A robot's turret turns ±180° on a hollow, grease-filled reducer, and nine leads pass up through its middle; this part keeps grease and leads apart. Measured upward from the lower end of the reducer's fixed output, it sits in a counterbore 95.2 mm across and 6 mm deep, above which the bore is 84 mm. The base closes that counterbore from below with 0.2 mm to spare. Higher up, the reducer's input shaft, which has a 90 mm bore and carries a gear, spins round the part at up to 960 rpm. A lip seal for an 80 mm shaft turns with the turret and runs between 154 and 164 mm; the turret's bore narrows to 68 mm at 173 mm. A nylon liner, 67.8 mm outside, is glued inside and runs from 20 mm below that lower end to 172 mm above it. No grease may creep past the lower end. 300 are needed a year.

The seal fixes the outside at 80 mm and the liner asks for a bore of 68, which leaves a 6 mm wall. It clears the fixed bore by 2 mm all round and the spinning shaft by 5.

I turn it from C45 tube in two chuckings. C45 can be hardened where the seal runs, and that track is then ground.

A collar, 95 × 6 mm, drops into the counterbore and is trapped by the base, so the sleeve needs no screws. Its rim has a groove with a 92 mm floor for an O-ring of 2 mm cord, which the 95.2 mm counterbore squeezes to (95.2 − 92) / 2 = 1.6 mm.

The sleeve is 170 mm long and ends 3 mm short of the turret's step. Its last 4 mm taper by 1.5 mm on the radius to lead it through the seal's lip, starting 2 mm beyond the seal. Both ends of the bore are chamfered to ease the liner in; it stands out of both, so the cables touch only nylon.

CAD program (CadQuery, mm):

```python
"""Cable sleeve 1."""

import cadquery as cq

LEAD = 0.8
SLEEVE_1 = (80, 68, 95, 6, 170)  # outside, bore, collar, its height, length
SLEEVE_RING = {SLEEVE_1: (92, 2)}  # bore and cord of the O-ring in the collar


def sleeve_section(sizes):
    """The long chamfer leads it through its lip seal, and the short ones ease the liner in."""
    r, bore, collar, height, length = sizes[0] / 2, sizes[1] / 2, sizes[2] / 2, sizes[3], sizes[4]
    return [(bore, LEAD), (bore + LEAD, 0), (collar, 0), (collar, height), (r, height), (r, length - 4), (r - 1.5, length), (bore + LEAD, length), (bore, length - LEAD)]


def sleeve_groove(sizes):
    """The radius of its floor, and the z of its flanks."""
    (bore, cord), middle = SLEEVE_RING[sizes], sizes[3] / 2
    return bore / 2, middle - 0.7 * cord, middle + 0.7 * cord


sizes = SLEEVE_1

floor, low, high = sleeve_groove(sizes)
collar = sizes[2] / 2
groove = (
    cq.Workplane("XZ")
    .polyline([(floor, low), (collar, low), (collar, high), (floor, high)])
    .close()
    .revolve(360, (0, 0), (0, 1))
)
tube = (
    cq.Workplane("XZ")
    .polyline(sleeve_section(sizes))
    .close()
    .revolve(360, (0, 0), (0, 1))
    .cut(groove)
)

result = tube
```
